Job: pass the push of two nested springs to a pull rod in a robot's balancer.

Everything is measured from the rod's rear end, forward positive. The rod has an M22 × 1.5 thread from 0 to 23, an undercut of Ø19.6 from there to 26 and a Ø28 shoulder at 26. The outer spring (133 outside, 107 inside) must stand at 12, the inner one (101 outside, 81 inside) at 15. Both have to stay centred, or they rub on each other. The barrel's bore is Ø139. Its floor lies 12 behind the rod's end when the arm leans 5.5° back, and only 2 behind it when the arm leans 11° forward. Two M10 jack screws push from behind on Ø104 during service.

At full stroke the outer spring pushes 5.3 kN and the inner one 3.2 kN; they swing between that and about a third of it with every arm movement. The thread must never unscrew. Greased, closed in. One per robot, 300 robots a year.

Two springs that stand at different heights and need centring suggest a stepped disc, which is plain turning. Ø135 by 12 carries the outer spring and clears the bore by 2 mm all round. A Ø106 step, 3 high, centres the outer spring and is the seat of the inner one. A Ø80 hub, 11 high, centres that and brings the length to 26, so the whole rod thread is used and the rod's shoulder lands on the hub.

C45 is ample. Bending where the disc meets the hub is about 5,300 × 20 + 3,200 × 5.5 = 124,000 Nmm over a ring 251 long and 15 thick, or 13 MPa. At the thread it is greatest: about 5,300 × 49 + 3,200 × 34.5 = 370,000 Nmm over a ring 69 long and 26 thick, or 48 MPa. That leaves plenty for a spring that pushes harder on one side.

An M5 set screw through the hub locks the thread. Two Ø8 holes on Ø52 take a pin spanner. The flat rear face gives the jack screws something to push on.

CAD program (CadQuery, mm):

```python
"""Piston. z runs forward along the rod, whose rear end lies at z = -150 here."""

import cadquery as cq

LEAD = 0.5  # lead-in chamfer of every spigot, shaft and seat

ROD_THREAD = 22
ROD_FROM = -150
PISTON_D, PISTON_T, PISTON_L = 135, 12, 26
OUTER_PILOT = 106
INNER_PILOT = 80
PILOT_STEP = 3
SPRING_FROM = ROD_FROM + PISTON_T  # where the outer spring stands: on this disc
INNER_SEAT = SPRING_FROM + PILOT_STEP
PISTON_TO = ROD_FROM + PISTON_L

# The edge of the turned steps and the bore as (radius, z), with a lead-in on every outer corner.
profile = [
    (PISTON_D / 2 - LEAD, ROD_FROM),
    (PISTON_D / 2, ROD_FROM + LEAD),
    (PISTON_D / 2, SPRING_FROM - LEAD),
    (PISTON_D / 2 - LEAD, SPRING_FROM),
    (OUTER_PILOT / 2, SPRING_FROM),
    (OUTER_PILOT / 2, INNER_SEAT - LEAD),
    (OUTER_PILOT / 2 - LEAD, INNER_SEAT),
    (INNER_PILOT / 2, INNER_SEAT),
    (INNER_PILOT / 2, PISTON_TO - LEAD),
    (INNER_PILOT / 2 - LEAD, PISTON_TO),
    (ROD_THREAD / 2 + LEAD, PISTON_TO),
    (ROD_THREAD / 2, PISTON_TO - LEAD),
    (ROD_THREAD / 2, ROD_FROM + LEAD),
    (ROD_THREAD / 2 + LEAD, ROD_FROM),
]
piston = cq.Workplane("XZ").polyline(profile).close().revolve(360, (0, 0, 0), (0, 1, 0))

# for air and a pin spanner
piston_holes = (
    cq.Workplane("XY", origin=(0, 0, ROD_FROM))
    .pushPoints([(0, 52 / 2), (0, -52 / 2)])
    .circle(8 / 2)
    .extrude(PISTON_L)
)

# for the set screw that locks the rod's thread
piston_lock = (
    cq.Workplane("YZ", origin=(INNER_PILOT / 2, 0, INNER_SEAT + 4))
    .circle(5 / 2)
    .extrude(-((INNER_PILOT - ROD_THREAD) / 2 + 1))
)

result = piston.cut(piston_holes).cut(piston_lock)
```
